At three pivots of a robot arm a pin enters from one side only. Something must close its far end, hold the bearing and, at two of them, fill the second support.

At those two the datum is the face of the last 32008 cone (bore 40). The pin's 40 mm journal ends 6 mm inside that face, with an M12 thread, 24 deep. A pack of shim rings, 26 × 37, lies on the pin's end. It is drawn 2 mm thick, and is chosen at assembly between 1.4 and 2.8 mm. It must be clamped there, so that the shim alone sets the preload. Outside the cone runs a lip seal for a 50 mm shaft, from 2.75 to 10.75 mm out. Next comes a fork prong bored to 50 mm, from 14.75 to 40.75 mm out. The cone brings up to 13 kN sideways, and twice that in an emergency stop.

At the third, a 40 mm roller bearing ring is simply clamped, without a shim, and a 50 mm seal runs outside it, from 30.5 to 38.5 mm beyond the ring's face. That makes 900 a year.

One turned piece does all these jobs. The 49.96 mm outside fills the prong and gives the seal its track; it is 40.75 mm long, so it ends flush with the fork. Its shoulder bears on the cone.

A 39.96 mm spigot, 4 mm long, enters the cone and clamps the shim against the pin's end. The screw's force thus goes into the pin and not through the rollers. A 25.96 mm pilot, 1.2 mm long, carries the shim in at assembly. It has to be shorter than the thinnest pack: with 1.4 mm of shim a pilot of 1.5 mm would meet the pin 0.1 mm too early, the shim would stay loose and the preload would be lost. At 1.2 mm it stays 0.2 mm clear. The chamfer on its outer edge is 0.5 mm, which leaves 0.7 mm of full diameter to carry the shim; the 1 mm of the other edges would leave only 0.2 mm. Where there is no shim, the pilot stops 0.8 mm short of the pin, and the shoulder clamps the ring.

The M12 head sits inside a 22 mm bore, on a floor 8 mm behind the shoulder, so nothing sticks out of the fork. A wall of 14 mm remains. In the prong 13 kN makes 13,000 / (50 × 26) = 10 MPa on average. But it comes in at the spigot, 30 mm from the prong's middle. If the screwed joint took none of that moment, the prong's edges would get 6 × 13,000 × 30 / (50 × 26²) = 69 MPa more. That is 79 MPa at worst, or 158 in an emergency stop. C45 yields at about 305 MPa, so it will do. It is blackened, as paint would spoil fits and seal track.

The part in build123d (millimetres):

```python
"""End sleeve."""

import math
from collections import namedtuple
from build123d import *

PITCH = {3: 0.5, 4: 0.7, 5: 0.8, 6: 1, 8: 1.25, 10: 1.5, 12: 1.75, 16: 2}
TAP_DRILL = {3: 2.5, 4: 3.3, 5: 4.2, 6: 5, 8: 6.8, 10: 8.5, 12: 10.2, 16: 14}
CLEAR = {3: 3.4, 4: 4.5, 5: 5.5, 6: 6.6, 8: 9, 10: 11, 12: 13.5, 16: 17.5}
LEAD_IN = 1
SLIP = 0.04
EYE_W = 64
EYE_GAP = 3
JOURNAL_D, LAND_D, BEARING_W = 40, 50, 19
CLIP_T = 2.5
CONE_BACK = CLIP_T / 2 + BEARING_W  # from the middle of the eye
FORK_GAP = EYE_W / 2 + EYE_GAP
PRONG_W = 26
SPIGOT, COLLAR_FLOOR, COLLAR_PILOT = 4, 8, (26, 1.2)  # an end collar enters the cone; its pilot carries the shim, which its screw clamps to the pin's end, and is shorter than the thinnest pack of 1.4
PILOT_LEAD = 0.5  # the chamfer on so short a pilot
Round = namedtuple("Round", "x y r")


def outline(*corners):
    """A sketch, anticlockwise: (x, y) is a corner, (x, y, r) a rounded one, and a Round a circle that the edge wraps."""
    spots = [(Vector(*c[:2]), c.r if isinstance(c, Round) else 0) for c in corners]
    legs = []
    for (a, ra), (b, rb) in zip(spots, spots[1:] + spots[:1]):
        out = (b - a).normalized().rotate(Axis.Z, math.degrees(math.asin((ra - rb) / (b - a).length)) - 90)
        legs.append((a + out * ra, b + out * rb))
    with BuildSketch() as sketch:
        with BuildLine():
            for (start, end), (onward, _) in zip(legs, legs[1:] + legs[:1]):
                Line(start, end)
                if (onward - end).length > 0.001:
                    TangentArc(end, onward, tangent=end - start)
        make_face()
        for corner in corners:
            if len(corner) == 3 and not isinstance(corner, Round):
                fillet(sketch.vertices().sort_by_distance(corner[:2])[0], corner[2])
    return sketch.sketch


def turned(section):
    """A body of revolution about z from the corners of its half section, (radius, z) or (radius, z, rounding)."""
    with BuildPart() as body:
        revolve(Plane.XZ * outline(*section), Axis.Z)
    return body.part


def stepped(*steps, inside=False, lead=LEAD_IN):
    """One wall of a turned piece, upward, from (diameter, from, to) for each step; every corner that stands out is chamfered."""
    way, wall = (1 if inside else -1), []
    for k, (d, start, end) in enumerate(steps):
        for z, up, other in ((start, 1, k - 1), (end, -1, k + 1)):
            drop = way * (steps[other][0] - d) / 2 if 0 <= other < len(steps) else lead * 2
            size = min(lead, drop / 2) if d else 0
            wall += [(d / 2 + way * size, z), (d / 2, z + up * size)][::up] if size > 0 else [(d / 2, z)]
    return wall


def ring_section(outside, inside=None):
    return outside + (inside[::-1] if inside else [(0, outside[-1][1]), (0, outside[0][1])])


def core_size(holes):
    return (holes.d - holes.pitch if holes.pitch else TAP_DRILL[holes.d]) if holes.tap else holes.d - 0.5 * holes.ream


def drill_depth(holes):
    """A blind thread is drilled three pitches deeper."""
    return holes.depth + (3 * (holes.pitch or PITCH[holes.d]) if holes.tap and not holes.through else 0)


def drilled(*groups):
    """The rooms of groups of holes; a blind hole ends in the drill's point."""
    rooms = []
    for holes in groups:
        r, core, deep = holes.d / 2, core_size(holes) / 2, drill_depth(holes)
        if holes.through:
            end = [(r, -deep - 0.5), (0, -deep - 0.5)]
        else:
            end = [(r, -holes.depth), *[(core, -holes.depth)] * (core < r), *[(core, -deep)] * holes.tap, (0, -deep - core * math.tan(math.radians(31)))]
        room = turned([(0, 0.5), (r, 0.5), *end])
        rooms += [room.moved(holes.plane.location * Location(point)) for point in holes.points]
    return rooms


CLEVIS_HALF = FORK_GAP + PRONG_W
Turning = namedtuple("Turning", "outside inside holes root", defaults=(None, (), ()))


def collar(length):
    """It bears on a cone at z = 0; its outer end, with the screw's bore, lies toward -z."""
    pilot, end = COLLAR_PILOT[0] - SLIP, SPIGOT + COLLAR_PILOT[1]
    outside = stepped((LAND_D - SLIP, -length, 0), (JOURNAL_D - SLIP, 0, SPIGOT), (pilot, SPIGOT, end))
    outside[-2:] = [(pilot / 2, end - PILOT_LEAD), (pilot / 2 - PILOT_LEAD, end)]
    return Turning(outside, stepped((22, -length, -COLLAR_FLOOR), (CLEAR[12], -COLLAR_FLOOR, end), inside=True, lead=0.5))


END_SLEEVE = collar(CLEVIS_HALF - CONE_BACK)


def lathe_piece(piece, *cuts):
    with BuildPart() as part:
        add(turned([piece.root if corner == piece.root[:2] else corner for corner in ring_section(piece.outside, piece.inside)]))
        if piece.holes or cuts:
            add([*drilled(*piece.holes), *cuts], mode=Mode.SUBTRACT)
    return part.part


result = lathe_piece(END_SLEEVE)
```
